- Fixed plate under a breaker's rotary handle. It bears the handle, stops it, shows its position and takes its padlock bolt.
- Datum: shaft axis on the door's face; angles anticlockwise from the right.
- The door has holes of 4.5 at (27, 27) and (-27, -27), screwed from behind.
- The handle's spigot is 25 across. A collar of 30 under it ends 11.3 off the door, and a hub of 54 starts 14.2 off.
- A rib under the hub, on radius 18 and tapered to 3.7 wide where it enters the base, spans 60 degrees between the centres of its round ends and reaches down to 11.7. At on the first centre is at -75 degrees. It must be stopped there and after 110 degrees.
- Marks are needed at 90 (on), 135 (tripped), 180 (off) and 200 (reset).
- At reset a bolt 5 x 5.4 enters at 200 degrees, radius 21, down to 10.4.
- Worst load: 150 N on a 112 lever.
- 5,600 a year.

Collar and hub leave room for one wall between 11.5 and 14 off the door, so the base is a box 75 square and 14 high with a 2.5 top.

Everything that acts on the handle is cut in that top. A 25.3 hole bears the spigot. A curved track 4.3 wide on radius 18 lets the rib run 110 degrees, and its ends are the stops. A window 6.6 x 5.6 takes the padlock bolt.

The stops are the hard spot: 150 x 112/18 = 930 N on 2.3 x 3.7 of wall is about 110 MPa. That calls for glass-filled nylon, and for a test.

A raised ring from radius 30 to 34 lies outside the hub and carries four sunk ticks. It is hollowed behind to keep the wall even. Two bosses of 8.8 take tapping screws from behind the door, so none can be undone from outside. All openings lie in the draw, so the mould needs no slides.

The model, in FreeCAD:

```python
"""Handle base."""

import math
import FreeCAD as App
import Part
from FreeCAD import Vector

SMALL_PILOT = 3.3
BEARING_PLAY = 0.3
DRAFT, LEAST_DRAFT = 1, 0.5
SKIN, ROOT = 2.5, 0.8  # the usual wall, and the radius in its inside corners
OFF, RESET = 90, 110  # of the handle from on; at reset it relatches a tripped breaker, and takes padlocks
BASE_SIZE, BASE_HIGH, BASE_CORNER = 75, 14, 8
DIAL, DIAL_HIGH, DIAL_FLANK, TICK, TICK_DEEP = (30, 34), 1, 0.3, (6, 1.5), 0.5
BASE_SCREW, BASE_BOSS, BASE_PILOT, TOE_RADIUS, TOE_WINDOW = 27, 8.8, 12.2, 21, (6.6, 5.6)
STOP_TRACK = 4.3
STOP_ANGLE, STOP_ARC, STOP_TRACK_SHORT = -75, 60, 0.7  # degrees; the rib bears 150 N on the long lever
SPIGOT = 25
STOP_RADIUS = 18
SIDES = (-1, 1)
Z = Vector(0, 0, 1)


def centred(size, radius, z):
    """The wire of a square with round corners, at height z."""
    c = size / 2 - radius
    corners = [(c, c, 0), (-c, c, 90), (-c, -c, 180), (c, -c, 270)]
    arcs = [Part.makeCircle(radius, Vector(x, y, z), Z, angle, angle + 90) for x, y, angle in corners]
    edges = []
    for arc, following in zip(arcs, arcs[1:] + arcs[:1]):
        edges += [arc, Part.makeLine(arc.Vertexes[-1].Point, following.Vertexes[0].Point)]
    return Part.Wire(edges)


def drafted(size, corner, high, radius):
    """A square block from z = 0 up, narrowing on the way; radius rounds the edges of its end."""
    inset = high * math.tan(math.radians(DRAFT))
    solid = Part.makeLoft([centred(size, corner, 0), centred(size - 2 * inset, corner - inset, high)], True, True)
    return solid.makeFillet(radius, [e for e in solid.Edges if e.CenterOfMass.z > high - 0.001])


def turned(start, end, inner, outer):
    """A ring about z; inner and outer are its radii at z = start and z = end."""
    base = Vector(0, 0, start)
    return Part.makeCone(*outer, end - start, base).cut(Part.makeCone(*inner, end - start, base))


def base_screws():
    return [Vector(side * BASE_SCREW, side * BASE_SCREW, 0) for side in SIDES]


def stop_arc(start, size, wide, z):
    """The face of a slot with round ends along an arc."""
    end = start + size
    centre = Vector(0, 0, z)
    first, last = [
        Vector(STOP_RADIUS * math.cos(math.radians(a)), STOP_RADIUS * math.sin(math.radians(a)), z)
        for a in (start, end)
    ]
    return Part.Face(Part.Wire([
        Part.makeCircle(STOP_RADIUS + wide / 2, centre, Z, start, end),
        Part.makeCircle(wide / 2, last, Z, end, end + 180),
        Part.makeCircle(STOP_RADIUS - wide / 2, centre, Z, start, end),
        Part.makeCircle(wide / 2, first, Z, start + 180, start + 360),
    ]))


def polar_box(radius, angle, wide, high, deep, z):
    """A box centred at a radius and an angle about z, from height z up."""
    box = Part.makeBox(wide, high, deep, Vector(radius - wide / 2, -high / 2, z))
    return box.rotated(Vector(0, 0, 0), Z, angle)


under, top, (inner, outer) = BASE_HIGH - SKIN, BASE_HIGH + DIAL_HIGH, DIAL
base = drafted(BASE_SIZE, BASE_CORNER, BASE_HIGH, SKIN)
base = base.cut(drafted(BASE_SIZE - 2 * SKIN, BASE_CORNER - SKIN, under, ROOT))

boss_end = BASE_BOSS / 2 - under * math.tan(math.radians(DRAFT))
pilot_end = SMALL_PILOT / 2 - BASE_PILOT * math.tan(math.radians(LEAST_DRAFT))
base = base.fuse([Part.makeCone(boss_end, BASE_BOSS / 2, under, spot) for spot in base_screws()]).removeSplitter()
base = base.cut([Part.makeCone(SMALL_PILOT / 2, pilot_end, BASE_PILOT, spot) for spot in base_screws()])

base = base.fuse(turned(BASE_HIGH, top, (inner - DIAL_FLANK, inner), (outer + DIAL_FLANK, outer))).removeSplitter()
base = base.cut(turned(
    under, top - SKIN, (inner, inner + DIAL_HIGH), (outer - DIAL_HIGH, outer - 1.5 * DIAL_HIGH)
))  # keeps the wall even

# ticks for on, tripped, off and reset
base = base.cut([
    polar_box(sum(DIAL) / 2, 90 + angle, *TICK, TICK_DEEP, top - TICK_DEEP) for angle in (0, OFF / 2, OFF, RESET)
])

spigot = Part.makeCylinder((SPIGOT + BEARING_PLAY) / 2, SKIN, Vector(0, 0, under))
track = stop_arc(
    STOP_ANGLE + STOP_TRACK_SHORT, STOP_ARC + RESET - 2 * STOP_TRACK_SHORT, STOP_TRACK, under
).extrude(Vector(0, 0, SKIN))  # its ends stop the lever
window = polar_box(TOE_RADIUS, 90 + RESET, *TOE_WINDOW, SKIN, under)  # takes the padlock bolt
base = base.cut([spigot, track, window])

result = base.removeSplitter()
Part.show(result)
```
